Pets eat from this part of a gravity feeder. Food drops on it at the rear and must come forward by itself.

Data: x from the middle, y from the front face, z from the floor.

- The food leaves a baffle whose rounded edge, radius 1.6, is centred at y 164.8, z 126.7. Kibble of 12 mm needs a gap of 48 there, and rests at 25 to 30°.
- Side walls: inner faces x ±149.2; M5 screws from outside at (y, z) 49, 57.5 and 164.8, 78.2.
- Front flanges: inner faces y 0.8; M5 screws at x ±141.5, z 64.
- Back panel: inner face y 243.2; M5 screws from behind at x ±72.5, z 116.
- All threads are in this part; nut heads stand 0.3 proud.
- A flap hangs in front, its lower edge at z 84.
- Food at least 40 above the floor, front edge under 100. Animals lean their throats on it.
- Load up to 111 N. Wet, food-grade. 4,000 a year.

Lip, floor and ramp can be one folded sheet, so there is no seam under the food. I choose 0.76 galvanised steel, laser-cut, folded and powder-coated.

The floor's underside is at z 50 and runs back to a knee at y 124. From there the ramp rises at 26°, which leaves 48.7 under the baffle. At 45° only 23 would remain. The gentle ramp is a compromise: flat, sticky kibble can lie on it.

A 25° heap reaches the floor about 6 behind the front face, so a lip of 30 holds it. The lip's top, at z 80, is 4 under the flap. It is hemmed inward, since animals rest their throats there. Its ends turn 4.5 inward, to give the front nuts enough metal.

Side flanges of 15 carry the side nuts and are cut apart at the knee so that it can be bent last. An upright flange of 18 at the rear takes the back panel's screws.

CAD program (CadQuery, mm):

```python
"""Trough. Here z = 0 is the underside of its floor, at z 50 in the brief; x and y are as in the brief."""

import cadquery as cq
from math import atan2, cos, pi, radians, sin, tan

T, R = 0.76, 0.8
FLANGE, HEM = 15, 3.5
RELIEF = 2  # a flange ends this far from the outside of the next one
NUT_HOLE = 7
NUT_HEAD = 0.3
INSET = T + NUT_HEAD  # from the outside of the body to the outside of an inner panel
WIDTH = 300
DEPTH = 245
TRAY_W = WIDTH - 2 * INSET
PANEL_W = TRAY_W - 2 * RELIEF
RETURN, RETURN_END = 4.5, 11  # the lip's ends turn inward, for 1.5 d of metal beside the rivet nuts
SCREW_X, CROSS_SCREW_X = 141.5, 72.5
LIP, LIP_SCREW = 30, 14
KNEE, RAMP_ANGLE, TROUGH_SCREW = 124, 26, 49
RAMP = (DEPTH - 2 * INSET - KNEE) / cos(radians(RAMP_ANGLE))
TAB, TAB_SCREW = 18, 8  # upright flange of the ramp
HANDS = (1, -1)  # right, left
YZ_BACK = cq.Plane(origin=(0, 0, 0), xDir=(0, -1, 0), normal=(-1, 0, 0))

RAMP_TOP_Y = KNEE + RAMP * cos(radians(RAMP_ANGLE))
RAMP_TOP_Z = RAMP * sin(radians(RAMP_ANGLE))


def at_knee(part, angle):
    """Tilts a part up about the x axis and moves it to the knee."""
    return part.rotate((0, 0, 0), (1, 0, 0), angle).translate((0, KNEE, 0))


def polar(point, distance, angle):
    return point[0] + distance * cos(angle), point[1] + distance * sin(angle)


def folded(plane, path, width, curl=0, tail=HEM):
    """Sheet whose outside follows a left-turning path, and ends in a curl of so many degrees."""
    headings = [atan2(b[1] - a[1], b[0] - a[0]) for a, b in zip(path, path[1:])]
    bends = []  # centre, start angle and end angle
    for corner, way, after in zip(path[1:], headings, headings[1:]):
        start = polar(corner, -(R + T) * tan((after - way) / 2), way)
        bends.append((polar(start, R + T, way + pi / 2), way - pi / 2, after - pi / 2))
    end, way = path[-1], headings[-1]
    if curl:
        centre = polar(end, R + T, way + pi / 2)
        bends.append((centre, way - pi / 2, way - pi / 2 + radians(curl)))
        way += radians(curl)
        end = polar(polar(centre, R + T, way - pi / 2), tail, way)

    sheet = cq.Workplane(plane).moveTo(*path[0])
    for centre, a, b in bends:
        sheet = sheet.lineTo(*polar(centre, R + T, a)).threePointArc(
            polar(centre, R + T, (a + b) / 2), polar(centre, R + T, b)
        )
    sheet = sheet.lineTo(*end).lineTo(*polar(end, T, way + pi / 2))
    for centre, a, b in reversed(bends):
        sheet = sheet.lineTo(*polar(centre, R, b)).threePointArc(
            polar(centre, R, (a + b) / 2), polar(centre, R, a)
        )
    sheet = sheet.lineTo(*polar(path[0], T, headings[0] + pi / 2)).close()
    return sheet.extrude(width / 2, both=True)


def u_path(width, height):
    return [(-width / 2, height), (-width / 2, 0), (width / 2, 0), (width / 2, height)]


def channel(width, height, start, end):
    """A U of these outside sizes on z = 0, from y = start to end."""
    plane = cq.Plane.named("XZ", origin=(0, (start + end) / 2, 0))
    return folded(plane, u_path(width, height), end - start)


def holes(y, z, x, d, reach=5):
    """Cutters along y, at x to the right and left."""
    return (
        cq.Workplane("XZ", origin=(0, y, z))
        .pushPoints([(h * x, 0) for h in HANDS])
        .circle(d / 2)
        .extrude(reach, both=True)
    )


path = [(INSET, LIP / 2), (INSET, 0), (KNEE, 0), (RAMP_TOP_Y, RAMP_TOP_Z), (RAMP_TOP_Y, RAMP_TOP_Z + TAB)]
mitre = cq.Workplane("XY").box(WIDTH, RELIEF / 2, 2 * FLANGE, centered=(True, True, False))

# side flanges, mitred at the knee
trough = (
    channel(TRAY_W, FLANGE, INSET + RETURN + RELIEF / 4, KNEE - RELIEF / 2)
    .union(at_knee(channel(TRAY_W, FLANGE, RELIEF / 2, RAMP - R - T), RAMP_ANGLE))
    .cut(at_knee(mitre, RAMP_ANGLE / 2))
)
trough = trough.union(folded("YZ", path, PANEL_W))

# the lip reaches behind the front flanges, and is hemmed inward under the pet's throat
trough = trough.union(folded(YZ_BACK, [(-INSET, 2 * RELIEF), (-INSET, LIP - R - T)], PANEL_W, curl=180))
lip_plane = cq.Plane.named("XY", origin=(0, INSET, LIP_SCREW))
trough = trough.union(folded(lip_plane, u_path(TRAY_W, RETURN), 2 * RETURN_END))

# rivet nut holes in the side flanges, the lip and the tab
side_holes = (
    cq.Workplane("YZ")
    .center(TROUGH_SCREW, FLANGE / 2)
    .circle(NUT_HOLE / 2)
    .extrude(WIDTH / 2, both=True)
)
trough = (
    trough.cut(side_holes)
    .cut(at_knee(side_holes, RAMP_ANGLE))
    .cut(holes(INSET, LIP_SCREW, SCREW_X, NUT_HOLE))
    .cut(holes(RAMP_TOP_Y, RAMP_TOP_Z + TAB_SCREW, CROSS_SCREW_X, NUT_HOLE))
)

result = trough
```
